A reel's bite alarm is switched by sliding a button on its side plate by 4 mm. The button carries the alarm's pawl with it.

Depths count inward from the plate's outer face at the button.
- Plate: 4.3 mm thick, with a slot 4.1 mm wide and 8.1 mm long. The button lies in a recess 12.7 mm wide, whose floor is that outer face and lies about 3.7 mm below the plate around it.
- Detent: two wires of 1.2 mm between 5.2 and 6.4 mm deep, 3 mm apart at their waist. The button must snap through them, at about 8 N.
- Pawl: 1.5 mm thick with a 3.12 mm hole, lying from 7.0 to 8.5 mm deep. It must swing freely on the button.
- The button may not fall out or tilt, and the slot should stay covered.
- Worked by a wet fingertip, in salt spray.
- 40,000 a year.

Everything lies on one axis, so the button is turned from 316 stainless bar in one piece and polished. The usual bar for turning, 303, would miss the need for salt spray: the sulphur that makes it cut freely also starts pits, polished or not. 316 has very little sulphur, and its molybdenum helps it to resist pitting. It is slower to turn and the bar costs more.

A 4 mm stem fills the slot and is what the detent's wires snap past. Below it a 3 mm tail carries the pawl; the step lies 0.1 mm above the pawl, so that it swings freely. Two grooves take standard clips: one under the plate holds the button in, and one at the tail holds the pawl on.

Outside, a shoe 12 mm across and 1 mm thick slides on the plate. It keeps the button from tilting and covers the slot to within 0.05 mm at either end of travel. On it stands a head in three steps of 8, 6 and 4 mm, 3.7 mm high in all, whose edges give a wet finger hold.

CAD program (CadQuery, mm):

```python
"""Click button. A stepped head for the fingertip on a flat shoe, a stem for the detent, and a tail for the pawl.

Z points outward along the button's axis, and the plate's outer face lies at z = 44.3.
Turned from 316 stainless bar, not 303, which pits in salt spray."""

import cadquery as cq

CLIP_2 = (2.3, 0.65)
CLIP_3 = (3.2, 0.65)
BUTTON_D = 4
BUTTON_TAIL = 3
BUTTON_SHOE = 12
BUTTON_Z = 44.3
BUTTON_TOP = 49
CLICK_PAWL_Z = 35.8
CLICK_PAWL_T = 1.5
CLICK_WIRE = 0.7
DETENT_WIRE = 1.2
SPACER_T = 1
CLICK_WIRE_Z = CLICK_PAWL_Z + (CLICK_PAWL_T - CLICK_WIRE) / 2
DETENT_Z = CLICK_WIRE_Z + CLICK_WIRE + SPACER_T
PAWL_GROOVE, BUTTON_GROOVE = CLICK_PAWL_Z - CLIP_2[1], DETENT_Z + DETENT_WIRE + 0.2


def turned(*points):
    """A round body from its (radius, z) corners."""
    return cq.Workplane("XZ").polyline(points).close().revolve(360, (0, 0), (0, 1))


def post(diameter, z0, z1):
    """A round post from z0 to z1."""
    return cq.Workplane("XY", origin=(0, 0, z0)).circle(diameter / 2).extrude(z1 - z0)


def clip_groove(clip, z):
    root, width = clip
    return ring(root + 3, root, width).translate((0, 0, z))


def ring(outside, bore, length):
    return cq.Workplane("XY").circle(outside / 2).circle(bore / 2).extrude(length)


r, tail, shoe, end, shoulder = BUTTON_D / 2, BUTTON_TAIL / 2, BUTTON_SHOE / 2, PAWL_GROOVE - 0.9, CLICK_PAWL_Z + CLICK_PAWL_T + 0.1
part = turned((0, end), (tail, end), (tail, shoulder), (r, shoulder), (r, BUTTON_Z), (shoe, BUTTON_Z), (shoe, BUTTON_Z + 1), (0, BUTTON_Z + 1))
for k in range(3):
    part = part.union(post(4 + 2 * k, BUTTON_Z + 1, BUTTON_TOP - 0.5 * k))

result = part.cut(clip_groove(CLIP_2, PAWL_GROOVE)).cut(clip_groove(CLIP_3, BUTTON_GROOVE))
```
